To be designed: the bottom cover of a robot's forearm. It keeps leaves out of a belt drive and hides a cable.

Take the elbow's axis as x = 0, the wrist's as x = 200, and heights from the forearm's lower edge. The side cover is open below. Inside, it is 61 mm wide with round ends of 30.5 mm radius about both axes. The forearm's frame lies 39 mm up, with M3 threads at x = 30 and 104, 22 mm to each side. A tool flange, 36 mm across, turns through the bottom at the wrist. Above it turns a belt pulley, 54 mm across, whose rim lies 19 mm above the lower edge; its 32 mm hub reaches down to 12 mm. A 5 mm cable runs along the middle from x = 20 to 93, about 23 mm up.

Only leaves brush it, with about 1 N; nobody holds the arm here. It comes off for service from below. The tool under the flange is 56 mm wide; one set screw frees both from the wrist's shaft. 10 a year.

The only fixing points lie 39 mm above a thin bottom, so plate and posts are best made as one. Nylon powder printing does that without tooling, and it needs no paint on the underside.

The plate is 2.5 mm thick and follows the side cover with a 0.3 mm gap. A 38 mm hole leaves 1 mm round the turning flange. The tool doesn't pass it, so tool and flange come off before the plate.

Four posts, 11 mm across, rise to the frame. Each is bored to 7 mm from below, up to a 2.5 mm floor with a 3.4 mm hole, so short M3 screws reach the frame and their heads stay hidden. The posts leave 33 mm between them for the cable.

Ahead of x = 104 the plate is free. Two more posts would fit beside the motor's small pulley, at x = 142 and 22 mm to each side, and would cut the bend under 1 N to about 2 mm, but they need two more threads in the frame, and leaves don't call for them. A 1 N push at its far end bends it by about 5 mm, and 11 mm remain to the pulley's rim. About 3 N, a light push of a finger, brings it against the rim.

CAD program (OpenSCAD, mm):

```openscad
// Belly plate.

$fn = 96;

WALL = 2.5;
LINK = 200;
FORE_R = 33;
FORE_Z = 291;
FORE_FRAME_Z = 330;
BELLY_POSTS = [for (x = [30, 104], y = [-22, 22]) [x, y]];
TOOL_FLANGE_D = 36;
CLEAR_M3 = 3.4;
eps = 0.01;

tall = FORE_FRAME_Z - FORE_Z;

module rod(d, z0, z1) {
    translate([0, 0, z0])
        cylinder(d = d, h = z1 - z0);
}

// Two circles on the x axis and the tangents between them.
module outline(x0, r0, x1, r1) {
    hull() {
        translate([x0, 0]) circle(r0);
        translate([x1, 0]) circle(r1);
    }
}

difference() {
    union() {
        linear_extrude(WALL)
            outline(0, FORE_R - WALL - 0.3, LINK, FORE_R - WALL - 0.3);
        for (p = BELLY_POSTS)
            translate(p) rod(11, 0, tall);
    }
    translate([LINK, 0])
        rod(TOOL_FLANGE_D + 2, -eps, WALL + eps);
    for (p = BELLY_POSTS)
        translate(p) {
            rod(7, -eps, tall - WALL);
            rod(CLEAR_M3, -eps, tall + eps);
        }
}
```
